A 60 mm frame servo motor drives a robot's elbow by a toothed belt and hangs inside the upper arm. Your piece carries it and lets the fitter tension the belt.

Origin: the motor's shaft, in the plane of its mounting face, x along the belt. The motor has a 50 mm spigot, 3 mm high, and four through holes for M5 on a 70 mm circle, at 45 degrees to x. Its screws go in from the motor's side. The arm has four bosses in the same plane with M4 threads at x = ±22, y = ±41, reached from the belt's side. The pocket's walls are at y = ±55, and at x = 22 a boss on each stands in to y = ±50. The pulley's hub begins 9.5 mm above the plane.

The motor weighs 1.5 kg. At its peak of 3.8 N m the belt pulls 120 N, 24 mm above the plane. Allow 2 mm of adjustment each way. It is dry inside. 400 a year.

Motor face and bosses lie in one plane, so a flat plate across both is enough, with the motor hanging beneath it. It is laser-cut from 5 mm S235, tapped in a jig and zinc plated.

The motor's screws come from its own side, so the plate itself must hold the M5 threads. Steel 5 mm thick gives them one diameter. It also swallows the 3 mm spigot and stays 4.5 mm below the pulley's hub.

The outline is 68 x 95 mm, which leaves 7.5 mm to each wall of the pocket and 2.5 mm to the bosses on them. The central hole is 50.4 mm, for the spigot. Four slots for M4, with 4 mm of travel along the belt, give the 2 mm each way. Friction holds the setting: four M4 screws at about 3.5 kN and a coefficient of 0.15 resist 2.1 kN, against a pull of 120 N.

CAD program (OpenSCAD, mm):

```openscad
// Motor 3 plate.

$fn = 96;

eps = 0.01;

clear_m4 = 4.5;

// Motor
spigot = 50;
pcd = 70;
motor_m = 5;

// Plate
slot_travel = 4;
t = 5;
length = 68;
width = 95;
slots = [[22, 41], [-22, 41], [-22, -41], [22, -41]];

module rounded_rectangle(x, y, r) {
    offset(r = r)
        square([x - 2 * r, y - 2 * r], center = true);
}

// A slot along x, with its length taken between the end centres.
module slot(travel, d) {
    hull()
        for (x = [-travel / 2, travel / 2])
            translate([x, 0])
                circle(d = d);
}

// Threads are plain, at the major diameter.
module motor_taps() {
    for (k = [0 : 3])
        rotate([0, 0, (k + 0.5) * 90])
            translate([pcd / 2, 0, -eps])
                cylinder(d = motor_m, h = t + 2 * eps);
}

difference() {
    linear_extrude(height = t)
        difference() {
            rounded_rectangle(length, width, 2 * t);
            circle(r = spigot / 2 + 0.2, $fn = 192);
            for (s = slots)
                translate(s)
                    slot(slot_travel, clear_m4);
        }
    motor_taps();
}
```
